In a turntable the bearing's outer ring, 100 mm across, turns with the table and has to be clamped up against the table's shoulder. Measured downwards from the ring's lower face, the table has an M102 × 1 thread from 1.5 to 9.5 mm. The ring may be pressed on between 92 mm and its rim. Inside, a fixed 88 mm collar rises to 4 mm below the ring, and a fixed floor lies 12.5 mm below it. The clamping must hold 66 N m of tipping at any width the bearing's tolerance allows. The nut is reached from below before the table is lowered into its base; 800 a year.

So that the bearing's width doesn't matter, the nut must touch nothing but the ring. A nose 99 mm across and 1 mm high does that: the threaded part behind it stops 1 mm short of the table's seat.

The bore is 92 mm, as far in as the ring may be touched, and clears the fixed collar by 2 mm a side. The nut is 6.5 mm wide, which leaves 6 mm to the floor. At 110 N m it pulls about 110 / (0.2 × 0.102) = 5.4 kN, and the joint opens only at some 120 N m of tipping.

There is no rim to grip inside the table, so four slots, 6 mm wide and 2 mm deep, in the lower face take a socket. It is turned from C45 tube, with thread and clamping face in one chucking, and blackened.

The part in build123d (millimetres):

```python
"""Outer ring nut. It bears on the bearing's outer ring alone, whatever that ring's width.

Z points up, towards the table; the ring's lower face is at z = 19 (Z_CROSS).
"""

from build123d import *

EDGE = 0.3  # broken edges
LEAD = 0.5  # lead-in chamfers
CROSS_OUTER_SHOULDER = 92
Z_CROSS = 19
OUTER_NUT_D, OUTER_NUT_W, NOSE_D, NOSE_L = 102, 6.5, 99, 1
NUT_SLOTS, NUT_SLOT_W, NUT_SLOT_DEPTH = 4, 6, 2


def turned(points, corners=()):
    """A half section through points (radius, z), with chamfers (radius, z, size) at corners."""
    with BuildSketch(Plane.XZ) as section:
        with BuildLine():
            Polyline(*points, close=True)
        make_face()
        for r, z, size in corners:
            chamfer(section.vertices().sort_by_distance((r, z, 0))[0], size)
    return section.sketch


def up(z):
    """A face at z that looks along +Z."""
    return Plane.XY.offset(z)


bore, nose, thread, back = CROSS_OUTER_SHOULDER / 2, NOSE_D / 2, OUTER_NUT_D / 2, Z_CROSS - OUTER_NUT_W
with BuildPart() as nut:
    revolve(turned([(bore, back), (thread, back), (thread, Z_CROSS - NOSE_L), (nose, Z_CROSS - NOSE_L), (nose, Z_CROSS), (bore, Z_CROSS)],
                   [(bore, back, EDGE), (thread, back, LEAD), (thread, Z_CROSS - NOSE_L, LEAD), (bore, Z_CROSS, EDGE)]), Axis.Z)
    with BuildSketch(up(back)):
        with PolarLocations(thread, NUT_SLOTS):
            Rectangle(4 * (thread - bore), NUT_SLOT_W)
    extrude(amount=NUT_SLOT_DEPTH, mode=Mode.SUBTRACT)

result = nut.part
```
